The pivot of a folding drone arm, worked by hand several times a day.
- It stands in 4 H7 holes through two ears and the 10 mm tongue between them, 15 mm over all.
- From below, an M2.5 × 6 screw with a 0.45 mm spring washer, 4.8 mm outside, pulls the ears together through the pin with 1,000 N. It is retightened in service, and the pin must not turn with it.
- A locking sleeve of 36.4 mm bore slides over the joint. Its axis runs 13.5 mm beside the pin's, at the ears' mid-height, and nothing may touch it.
- Lifting the folded arm by its end, 289.5 mm away, with 51 N also bends the pin.
- Rain and dust; 800 a year.

The pin is a bearing and a tie bolt at once, in the wet. I choose 420 stainless steel, turned from bar, hardened and ground to 3.95 mm, a running fit in the 4 mm holes.

The shank is 14.7 mm long, 0.3 mm less than the stack. The washer therefore bears on the ear and not on the pin's foot, and the screw can really pull. It enters the pin by 5.25 mm, into 7 mm of thread. Around that thread only π/4 × (3.95² − 2.5²) = 7.3 mm² of steel is left, so 1,000 N gives 137 MPa before the hand load adds bending. With it I estimate 500 MPa, hence the hardening.

The head is 4.8 mm across and 1.1 mm high. Its outermost edge lies 17.9 mm from the sleeve's axis, inside the 18.2 mm bore radius. A slot 1 mm wide and 0.6 mm deep holds the pin still while the screw is turned.

CAD program (CadQuery, mm):

```python
"""Hinge pin. Hardened and ground, its foot tapped for the pivot screw: z = 0 under the head."""

from math import radians, tan
import cadquery as cq

M2_5, M2_5_PITCH = 2.5, 0.45
DRILL_POINT = 140
TAP_DEPTH, TAP_DRILL_DEPTH = 7, 9  # blind threads
EDGE = 0.3  # edge break
FORK_H = 15
PIN_D = 3.95
PIN_SHANK_L = FORK_H - 0.3
PIN_HEAD_D, PIN_HEAD_H, PIN_SLOT = 4.8, 1.1, (1, 0.6)


def tapped_hole(d, pitch, thread=TAP_DEPTH, depth=TAP_DRILL_DEPTH):
    """A blind thread and its core hole, down from z = 0."""
    core = (d - pitch) / 2
    return (
        cq.Workplane("XZ")
        .polyline([
            (0, 0),
            (0, -depth - core / tan(radians(DRILL_POINT / 2))),
            (core, -depth),
            (core, -thread),
            (d / 2, -thread),
            (d / 2, 0),
        ])
        .close()
        .revolve(360, (0, 0), (0, 1))
    )


head, shank, tip = PIN_HEAD_D / 2, PIN_D / 2, -PIN_SHANK_L
hole = tapped_hole(M2_5, M2_5_PITCH).rotate((0, 0, 0), (1, 0, 0), 180).translate((0, 0, tip))
pin = (
    cq.Workplane("XZ")
    .polyline([
        (0, tip),
        (shank - EDGE, tip),
        (shank, tip + EDGE),
        (shank, 0),
        (head, 0),
        (head, PIN_HEAD_H - EDGE),
        (head - EDGE, PIN_HEAD_H),
        (0, PIN_HEAD_H),
    ])
    .close()
    .revolve(360, (0, 0), (0, 1))
    .cut(hole)
)
slot_w, slot_depth = PIN_SLOT
slot = (
    cq.Workplane("XY", origin=(0, 0, PIN_HEAD_H))
    .rect(2 * PIN_HEAD_D, slot_w)
    .extrude(-slot_depth)
)

result = pin.cut(slot)
```
